Designed to stand still inside a conveyor roller, the axle also ties two tensioner arms together and keeps them at the same angle. Measured from its middle, the bearings' inner rings (17 mm bore, 10 mm wide) lie from 120.75 to 130.75 mm on each side and need 0.5 mm of freedom inward, press-on plastic sleeves of 16.8 mm bore follow out to the arms' faces at 142.9 mm, and sockets of 17.1 × 14.1 mm, 4 mm deep, receive the ends. A 5/16-18 screw, tightened to 25 N m, reaches 12.1 mm into each end, each bearing carries 143 N, and the yearly need is 3,000.

Two arms that must agree in angle need a keyed joint at each end. Flats 14 mm apart and 4.5 mm long fit the sockets, and all four are milled in one set-up so that the ends match.

The blank is 3/4 in bright bar in free-cutting steel, 293.75 mm long, so its ends bottom in the sockets and the screws clamp metal to metal. Each end is turned to 16.96 mm for 26.6 mm. After zinc plating the inner rings still slide on, and the sleeves grip. The shoulder this leaves stands 0.5 mm behind each ring. The fillet at its foot is 0.2 mm, because the corner of a 6003 bearing is sure to clear only 0.3 mm: on a fillet of 0.4 mm a ring could stop up to 0.1 mm early, with only 0.4 mm of its 0.5 mm of freedom.

Bending is slight: 143 N × 17.1 mm on a 17 mm section is about 5 MPa. The diameter serves the bearings, the flats and the thread.

The holes are tapped 16 mm deep, beyond the screw's 12.1 mm, and drilled to 22 mm so that the tap has room for chips. Seat and thread are cut in one chucking to run true.

The part in build123d (millimetres):

```python
"""Axle. A bearing seat, two flats and a tapped hole at each end"""

from math import radians, tan
from build123d import *

INCH = 25.4
SPAN = 11.25 * INCH  # between the arms
LEAD = 0.4
SOCKET_DEPTH = 4
TUBE_L = 263.5
AXLE_D, AXLE_SEAT_D, AXLE_L = 3 / 4 * INCH, 16.96, SPAN + 2 * SOCKET_DEPTH  # plated, the seats still slide in the inner rings
FLATS_AF, FLATS_L, FLATS_R = 14, SOCKET_DEPTH + 0.5, 5
TAP_DRILL, TAP_L, DRILL_L = 6.55, 16, 22
SCREW_D = 5 / 16 * INCH
BEARING_Z = -11
ROLLER_PLAY = 0.5
AXLE_SEAT_L = (AXLE_L - TUBE_L) / 2 - BEARING_Z + ROLLER_PLAY


def slope(angle):
    return tan(radians(angle))


def outline(*points, plane=Plane.XZ):
    """A face through points (u, v) or (u, v, fillet); on XZ it is a half section for revolving."""
    with BuildSketch() as sketch:
        Polygon(*[c[:2] for c in points], align=None)
        for u, v, radius in (c for c in points if len(c) == 3):
            fillet(sketch.vertices().sort_by_distance((u, v, 0))[0], radius)
    return plane * sketch.sketch


end, bar, seat, thread, drill = AXLE_L / 2, AXLE_D / 2, AXLE_SEAT_D / 2, SCREW_D / 2, TAP_DRILL / 2
with BuildPart() as axle:
    revolve(outline((0, 0), (0, end - DRILL_L - drill / slope(59)), (drill, end - DRILL_L), (drill, end - TAP_L), (thread, end - TAP_L),
                    (thread, end - LEAD), (thread + LEAD, end), (seat - LEAD, end), (seat, end - LEAD),
                    (seat, end - AXLE_SEAT_L, 0.2), (bar, end - AXLE_SEAT_L), (bar, 0)))  # the fillet clears the bearing's corner
    with BuildSketch(Plane.YZ), Locations([(hand * (FLATS_AF / 2 + FLATS_R), end) for hand in (1, -1)]):
        SlotCenterToCenter(2 * FLATS_L, 2 * FLATS_R, rotation=90)
    extrude(amount=bar, both=True, mode=Mode.SUBTRACT)
    mirror(about=Plane.XY)

result = axle.part
```
